We need 12,000 a year of the end piece that bolts a servo motor to its machine and carries the front bearing. From the mounting face, rearward positive, the machine takes a 180 mm square flange, a 114.3 h7 spigot 4 mm high and four M12 bolts on a 200 mm circle; a 62 x 7 mm lip seal sits from -3.5 to 3.5, an 80 x 18 mm bearing from 10 to 28 with a 56 mm passage for its circlip, and a retainer plate with four M4 screws on a 91 mm circle clamps it. The motor frame meets it at 20 with a 164.05 mm bore, M8 screws at (77.5, 51.5) and its quarter turns, and a 5 mm dowel at (-39, -83), and the winding with its insulators reaches forward to 21 between radii of 52 and 76 mm, and to 27 outside that. The bearing brings 2,150 N radially and 650 N axially, the frame 57.3 N m, in coolant spray.

A solid 20 mm flange would trap gas in pressure casting, so this is A356 poured in a gravity die, with 2 degrees of draft and 1 mm to machine off. Seal seat, bearing seat, register and spigot are turned, because they decide how true the shaft and its seal run.

The bearing seat is 79.975 mm, and the hub ends 0.3 mm short of the bearing, so the retainer always clamps the ring. An O-ring groove in the seat keeps the ring from creeping. The register is 164.07 mm, a tap fit in the frame, with its own O-ring groove against coolant.

Behind the face a wall 5 to 6 mm thick and eight ribs carry the bearing's load to the flange; the ribs end at 18 mm, 3 mm short of the winding's insulators. The M8 heads sit in counterbores 10.5 mm deep, so that nothing stands proud of the mounting face.

The part in FreeCAD (millimetres):

```python
"""Front shield."""

import FreeCAD as App
import Part
from FreeCAD import Vector
from math import cos, radians, sin, tan

FRAME = 180
FLANGE_T, FLANGE_R, FLANGE_EDGE = 20, 20, 2
NOTCH, NOTCH_R, LOBE_R = 59, 12, 5  # corner notches that clear the mounting bolts
SEAM = 0.2  # the shields stand this far inside the housing's outline
MOUNT_PCD, MOUNT_D = 200, 13.5
SPIGOT_D, SPIGOT_H, SPIGOT_WALL = 114.3, 4, 5
TIE_X, TIE_Y = 77.5, 51.5  # the M8 shield screws stand in a pinwheel
TIE_HOLE = 9
TIE_SINK_D, TIE_SINK = 14.5, 10.5
DOWEL_PLACE = (-39, -83)
DOWEL_D = 5
DOWEL_L = 12
DOWEL_OUT = 7
DOWEL_DEPTH = DOWEL_L - DOWEL_OUT + 0.6
CORE_DRAFT = 2
CAST_R = 1.5
FLANGE_STOCK = 1  # the solid flange is too thick for pressure casting and is poured in a gravity die
LEAD_IN = 0.5
FRONT_OD = 80
FRONT_W = 18
FRONT_BEARING_AT = 10
COLLAR_AT = FRONT_BEARING_AT + FRONT_W
FRONT_SEAT_FIT = 0.025  # N7
RETAINER_NIP = 0.3  # the hub ends short of even the narrowest ring (17.88), so that the retainer dishes and clamps it
HUB_AT = COLLAR_AT - RETAINER_NIP
SEAL_OD, SEAL_W, SEAL_AT = 62, 7, -3.5  # DIN 3760
CREEP_W = 2
CREEP_DEPTH = 1.2
RETAINER_PCD = 91
REGISTER_L, REGISTER_WALL, REGISTER_FIT = 6.5, 5, 0.02  # a tap fit that centres each shield
FRONT_SWELL = 0.05  # the shrunk-in stator widens the housing's front mouth by this much
GLAND_W = 2.65
GLAND_DEPTH = 1.6
GLAND_FROM = 1
FRONT_WALL, FRONT_RECESS, HUB_WALL, SEAL_WALL = 6, 1, 5.5, 5
RELIEF_D, WEB_D = 73, 56
RIBS, RIB_T, BOSS_D = 8, 4, 10
LOBE_POCKET_D, LOBE_POCKET = 11, 14
RETAINER_THREAD = 11.5
SHOULDER_D = 164  # the frame's bore before the stator is shrunk in; the register is sized from it
PIN_FIT = 0.02

ORIGIN, UP, DOWN = Vector(0, 0, 0), Vector(0, 0, 1), Vector(0, 0, -1)


def slope(angle):
    return tan(radians(angle))


def polar(radius, angle):
    return radius * cos(radians(angle)), radius * sin(radians(angle))


def spun(point, angle):
    """The point turned about the origin."""
    x, y = point[:2]
    return (x * cos(radians(angle)) - y * sin(radians(angle)), x * sin(radians(angle)) + y * cos(radians(angle)), *point[2:])


def ring_of(diameter, count, start=0):
    return [polar(diameter / 2, start + 360 * k / count) for k in range(count)]


TIES = [spun((TIE_X, TIE_Y), 90 * k) for k in range(4)]
SPARE_PORTS = [(y, x) for x, y in TIES]
MOUNTS = ring_of(MOUNT_PCD, 4, 45)
RETAINER_SCREWS = ring_of(RETAINER_PCD, 4)


def outline(corners, z=0):
    """A wire of straight sides; a corner's third number rounds it."""
    points = [Vector(corner[0], corner[1], z) for corner in corners]
    count = len(points)
    bends = []
    for k, corner in enumerate(corners):
        point = points[k]
        if len(corner) > 2:
            radius = corner[2]
            back = (points[k - 1] - point).normalize()
            ahead = (points[(k + 1) % count] - point).normalize()
            half = back.getAngle(ahead) / 2
            reach = radius / tan(half)
            middle = point + (back + ahead).normalize() * (radius / sin(half) - radius)
            bends.append((point + back * reach, middle, point + ahead * reach))
        else:
            bends.append((point,))
    edges = []
    for k, bend in enumerate(bends):
        if len(bend) == 3:
            edges.append(Part.Arc(*bend).toShape())
        edges.append(Part.LineSegment(bend[-1], bends[(k + 1) % count][0]).toShape())
    return Part.Wire(edges)


def half_section(corners):
    """A face of (radius, height) corners, to be revolved about Z."""
    wire = outline(corners)
    wire.rotate(ORIGIN, Vector(1, 0, 0), 90)
    return Part.Face(wire)


def turned(corners):
    """The solid of revolution of a half section."""
    return half_section(corners).revolve(ORIGIN, UP, 360)


def drafted(corners_at, start, end, inset=0):
    """A profile drawn from one height to another, narrowing by the core draft."""
    narrowed = inset + abs(end - start) * slope(CORE_DRAFT)
    return Part.makeLoft([outline(corners_at(inset), start), outline(corners_at(narrowed), end)], True, True)


def square_corners(inset=0):
    side = FRAME / 2 - inset
    return [spun((side, side, FLANGE_R - inset), 90 * k) for k in range(4)]


def frame_corners(inset=0):
    """The square frame with its four notched corners."""
    side, notch = FRAME / 2 - inset, NOTCH - inset
    quarter = [(side, notch, LOBE_R - inset), (notch, notch, NOTCH_R + inset), (notch, side, LOBE_R - inset)]
    return [spun(corner, 90 * k) for k in range(4) for corner in quarter]


PITCH = {3: 0.5, 4: 0.7, 8: 1.25, 12: 1.75}


def tap_drill(size):
    return {3: 2.5, 4: 3.3, 8: 6.8, 12: 10.2}[size]


def drilled_depth(size, depth):
    """Down to the drill's point, with room for the tap's lead."""
    return round(depth + 2 * PITCH[size] + tap_drill(size) / 2 * slope(20), 1)


def tapped_hole(size, depth):
    """A blind tapped hole that enters at z = 0 and runs down."""
    core, tip = tap_drill(size), drilled_depth(size, depth)
    return turned([(0, 0), (size / 2, 0), (size / 2, -depth), (core / 2, -depth), (core / 2, -tip + core / 2 * slope(20)), (0, -tip)])


def dowel_hole(diameter, depth):
    """A blind hole that enters at z = 0 and ends in the drill's point."""
    return turned([(0, 0), (diameter / 2, 0), (diameter / 2, -depth), (0, -depth - diameter / 2 * slope(20))])


def register_profile(bore):
    """A shield's register as turned, from its seam face (0) to its end: radius and distance."""
    radius = (bore + REGISTER_FIT) / 2
    return [(radius, 0), (radius, REGISTER_L - 1), (radius - 0.5, REGISTER_L)]


def gland_profile(bore):
    """The O-ring's groove in a register: radius and distance from the seam face."""
    mouth, root = bore / 2 + LEAD_IN, bore / 2 - GLAND_DEPTH
    return [(mouth, GLAND_FROM), (root, GLAND_FROM), (root, GLAND_FROM + GLAND_W), (mouth, GLAND_FROM + GLAND_W)]


FRONT_PARTING = FLANGE_T - FLANGE_EDGE - 0.5
SEAL_FLOOR = SEAL_AT + SEAL_W
FRONT_CREEP_AT = FRONT_BEARING_AT + FRONT_W / 2
FRONT_WEB = (-SPIGOT_H - FLANGE_STOCK, FRONT_WALL + 1)  # the hub is fed through this web, which is turned away


def front_bore_profile():
    """Bearing seat, shoulder and the passage for the circlip, from the hub's end."""
    seat = (FRONT_OD - FRONT_SEAT_FIT) / 2
    return [(seat + LEAD_IN, HUB_AT), (seat, HUB_AT - LEAD_IN), (seat, FRONT_BEARING_AT), (WEB_D / 2, FRONT_BEARING_AT)]


def seal_bore_profile():
    seat = SEAL_OD / 2
    return [(seat + LEAD_IN, -SPIGOT_H), (seat, -SPIGOT_H + 1), (seat, SEAL_FLOOR), (WEB_D / 2, SEAL_FLOOR)]


def spigot_profile():
    radius = SPIGOT_D / 2
    return [(radius - LEAD_IN, -SPIGOT_H), (radius, -SPIGOT_H + LEAD_IN), (radius, 0)]


def edges_at(shape, z):
    """The edges that lie at one height."""
    return [e for e in shape.Edges if e.BoundBox.ZMin > z - 0.01 and e.BoundBox.ZMax < z + 0.01]


def joint_edges(joined, parts):
    """The edges along which the joined parts meet."""
    old = Part.Compound([edge for part in parts for edge in part.Edges])
    found = []
    for edge in joined.Edges:
        middle = edge.valueAt((edge.FirstParameter + edge.LastParameter) / 2)
        if Part.Vertex(middle).distToShape(old)[0] > 0.01:
            found.append(edge)
    return found


def front_shield_casting():
    nose = -SPIGOT_H - FLANGE_STOCK
    pad, rim, hub = (at + FLANGE_STOCK for at in (FLANGE_T, FLANGE_T + REGISTER_L, HUB_AT))
    core = slope(CORE_DRAFT)
    # Flange, drafted both ways from the parting
    casting = drafted(square_corners, FRONT_PARTING, FLANGE_T)
    casting = casting.fuse(drafted(square_corners, FRONT_PARTING, -FLANGE_STOCK)).removeSplitter()
    casting = casting.makeFillet(FLANGE_EDGE, edges_at(casting, FLANGE_T))
    casting = casting.makeFillet(CAST_R, edges_at(casting, -FLANGE_STOCK))
    # Pad on which the housing sits
    casting = casting.fuse(drafted(frame_corners, FRONT_PARTING, pad, SEAM)).removeSplitter()
    # Spigot and register
    spigot, register = SPIGOT_D / 2 + FLANGE_STOCK, SHOULDER_D / 2 + FLANGE_STOCK
    casting = casting.fuse(turned([(0, nose), (spigot, nose), (spigot + 0.2, -FLANGE_STOCK, CAST_R), (spigot + 3, -FLANGE_STOCK), (spigot + 3, 0), (0, 0)])).removeSplitter()
    casting = casting.fuse(turned([(0, FLANGE_T), (register + 3, FLANGE_T), (register + 3, pad), (register + 0.25, pad, CAST_R), (register, rim), (0, rim)])).removeSplitter()
    # Recess between spigot and seal boss
    inner, outer = SEAL_OD / 2 + SEAL_WALL, SPIGOT_D / 2 - SPIGOT_WALL
    casting = casting.cut(turned([(inner, nose), (inner + 1, FRONT_RECESS, CAST_R), (outer - 1, FRONT_RECESS, CAST_R), (outer, nose)]))
    # Room for the coil ends, round the bearing hub
    inner, outer = FRONT_OD / 2 + HUB_WALL, SHOULDER_D / 2 - REGISTER_WALL
    casting = casting.fuse(Part.makeCylinder(inner + 1, hub - FLANGE_T, Vector(0, 0, FLANGE_T))).removeSplitter()
    casting = casting.cut(turned([(inner, hub), (inner + (hub - FRONT_WALL) * core, FRONT_WALL, 2 * CAST_R),
                                  (outer - (hub - FRONT_WALL) * core, FRONT_WALL, 2 * CAST_R), (outer, hub)]))
    # Ribs and the retainer's bosses
    near, far, side = inner - 2, outer + 2, (RIB_T + 1) / 2
    height = FLANGE_T - FRONT_WALL - 1
    draft = height * core
    rib = Part.makeWedge(near, FRONT_WALL - 1, -side, -side + draft, near + draft,
                         far, FRONT_WALL - 1 + height, side, side - draft, far - draft)
    rib.rotate(ORIGIN, Vector(1, 0, 0), 90)
    ribs = [rib.rotated(ORIGIN, UP, (180 + 360 * k) / RIBS) for k in range(RIBS)]
    ribbed = casting.fuse(ribs).removeSplitter()
    casting = ribbed.makeFillet(CAST_R, joint_edges(ribbed, [casting, *ribs]))
    height = hub - FRONT_WALL + 1
    boss = Part.makeCone(BOSS_D / 2 + 0.8, BOSS_D / 2 + 0.8 - height * core, height, Vector(-RETAINER_PCD / 2, 0, FRONT_WALL - 1))
    casting = casting.fuse([boss.rotated(ORIGIN, UP, 90 * k) for k in range(4)]).removeSplitter()
    # Cored bearing pocket
    seat, relief = FRONT_OD / 2 - FLANGE_STOCK, RELIEF_D / 2
    casting = casting.cut(turned([(0, hub), (seat, hub), (seat - 0.6, FRONT_BEARING_AT + FLANGE_STOCK, 1), (relief, FRONT_BEARING_AT + FLANGE_STOCK),
                                  (relief - 0.3, FRONT_WEB[1], CAST_R), (0, FRONT_WEB[1])]))
    # Lightening pockets
    mouth = LOBE_POCKET_D / 2
    floor = mouth - LOBE_POCKET * slope(CORE_DRAFT + 1)
    return casting.cut([Part.makeCone(mouth, floor, LOBE_POCKET, Vector(x, y, pad), DOWN) for x, y in SPARE_PORTS])


end, nose = FLANGE_T + REGISTER_L, -SPIGOT_H
shield = front_shield_casting()
# Mounting face, spigot and seal seat
shield = shield.cut(turned([*seal_bore_profile()[::-1], *spigot_profile(), (FRAME, 0), (FRAME, nose - 2), (0, nose - 2), (0, SEAL_FLOOR)]))
# Seam face, register, hub end and bearing seat
register = [(r, FLANGE_T + z) for r, z in register_profile(SHOULDER_D + FRONT_SWELL)]
clear = SPIGOT_D / 2
shield = shield.cut(turned([(FRAME, FLANGE_T), *register, (clear, end), (clear, HUB_AT), *front_bore_profile(),
                            (WEB_D / 2, 0), (0, 0), (0, HUB_AT + 2), (FRAME, HUB_AT + 2)]))
shield = shield.cut(turned([(r, FLANGE_T + z) for r, z in gland_profile(SHOULDER_D)]))
shield = shield.cut(Part.makeCylinder(FRONT_OD / 2 + CREEP_DEPTH, CREEP_W, Vector(0, 0, FRONT_CREEP_AT - CREEP_W / 2)))
shield = shield.cut(dowel_hole(DOWEL_D - PIN_FIT, DOWEL_DEPTH).translated(Vector(*DOWEL_PLACE, FLANGE_T)))
# Mounting holes and sunk shield screws
shield = shield.cut([Part.makeCylinder(MOUNT_D / 2, FLANGE_T + 10, Vector(x, y, -5)) for x, y in MOUNTS])
shield = shield.cut([Part.makeCylinder(TIE_SINK_D / 2, TIE_SINK, Vector(x, y, 0)) for x, y in TIES])
shield = shield.cut([Part.makeCylinder(TIE_HOLE / 2, FLANGE_T + 10, Vector(x, y, -5)) for x, y in TIES])
screw_hole = tapped_hole(4, RETAINER_THREAD)
shield = shield.cut([screw_hole.translated(Vector(x, y, HUB_AT)) for x, y in RETAINER_SCREWS])

result = shield.removeSplitter()
Part.show(result)
```
